A small servo's motor needs its first gear, 200,000 a year.
- Shaft: 1.0 mm steel, its last 1.15 mm knurled to 1.05 mm over the crests and 0.93 mm at the roots. Datum: start of the knurl, z = 0.
- Drives a 41-tooth acetal wheel at 41:8: module 0.3, 20 degrees, shift -0.3, centre 7.4 mm, z 0.25 to 1.15.
- Motor and gear are pushed together through a 4.02 mm hole; a fixed roof lies at z 1.4.
- 2.6 N mm at stall, up to 19,000 rpm, reversing.
- It must not slip on the shaft; pressed on by hand tools.

Grip decides the material. The bore is 0.95 mm, so the knurl's crests bite into it, and the wall between bore and tooth roots is only 0.45 mm. A moulded plastic pinion would creep under that lasting strain and work loose. Free-cutting brass holds it, and it turns and hobs quickly from bar.

The ratio sets 8 teeth. A profile shift of +0.3 reduces the undercut that so few teeth bring. The tip diameter comes to 3.2 mm, so the pinion passes through the 4.02 mm hole with 0.4 mm all round and can be on the shaft before the motor goes in.

It is 1.15 mm long: the whole knurl, the wheel's full face, and 0.25 mm short of the roof. A 0.1 mm chamfer at one end of the bore starts it straight on the shaft.

CAD program (build123d, mm):

```python
"""Motor pinion."""

import math
from build123d import *

STAGES = (
    (0.3, 8, 41, -0.3, 0.9),
    (0.3, 10, 41, -0.35, 1.3),
    (0.4, 9, 28, 0.4, 2.65),
    (0.5, 10, 23, 0.53, 4.3),
)
PRESSURE_ANGLE, PINION_SHIFTS = 20, (0.3, 0.35, 0.35, 0.35)
MESH_WAYS = (0, 180, 0, 0)  # the direction from each pinion to its wheel
PINION_FLANKS = (1.7, 1.65, 1.7, 1.75)
PINION_LENGTH = 1.15
PINION_BORE = 0.95
PINION_ENTRY = 0.1
UP = (Align.CENTER, Align.CENTER, Align.MIN)


def polar(r, angle):
    return r * math.cos(math.radians(angle)), r * math.sin(math.radians(angle))


def tip_radius(module, teeth, shift):
    return module * (teeth / 2 + 1 + shift)


def gear_plan(module, teeth, shift, flank, turn):
    """Involute teeth with full-round roots; the first tooth points along x, turned by turn."""
    pressure = math.radians(PRESSURE_ANGLE)
    base = module * teeth / 2 * math.cos(pressure)
    tip = tip_radius(module, teeth, shift)
    foot = tip - flank * module
    start = max(base, foot)
    pitch = 360 / teeth

    def half_tooth(r):
        roll = math.acos(min(base / r, 1))
        return math.degrees((math.pi / 2 + 2 * shift * math.tan(pressure)) / teeth + math.tan(pressure) - pressure - math.tan(roll) + roll)

    radii = [start + (tip - start) * f for f in (0, 0.1, 0.3, 0.6, 1)]
    lean = math.degrees(math.acos(base / start))
    with BuildSketch(mode=Mode.PRIVATE) as plan:
        with BuildLine():
            for k in range(teeth):
                a = turn + k * pitch
                for side in (-1, 1):
                    Spline([polar(r, a + side * half_tooth(r)) for r in radii])
                    if start > foot:
                        Line(polar(foot, a + side * half_tooth(start)), polar(start, a + side * half_tooth(start)))
                ThreePointArc(polar(tip, a - half_tooth(tip)), polar(tip, a), polar(tip, a + half_tooth(tip)))
                TangentArc(polar(foot, a + half_tooth(start)), polar(foot, a + pitch - half_tooth(start)), tangent=polar(-1, a + half_tooth(start) - lean))
        make_face()
    return plan.sketch


def pinion_plan(stage):
    module, teeth = STAGES[stage][:2]
    return gear_plan(module, teeth, PINION_SHIFTS[stage], PINION_FLANKS[stage], MESH_WAYS[stage])


with BuildPart() as pinion:  # pressed onto the motor shaft
    with BuildSketch():
        add(pinion_plan(0))
    extrude(amount=PINION_LENGTH)
    Cylinder(PINION_BORE / 2, PINION_LENGTH, align=UP, mode=Mode.SUBTRACT)
    Cone(PINION_BORE / 2 + PINION_ENTRY, PINION_BORE / 2, PINION_ENTRY, align=UP, mode=Mode.SUBTRACT)

result = pinion.part
```
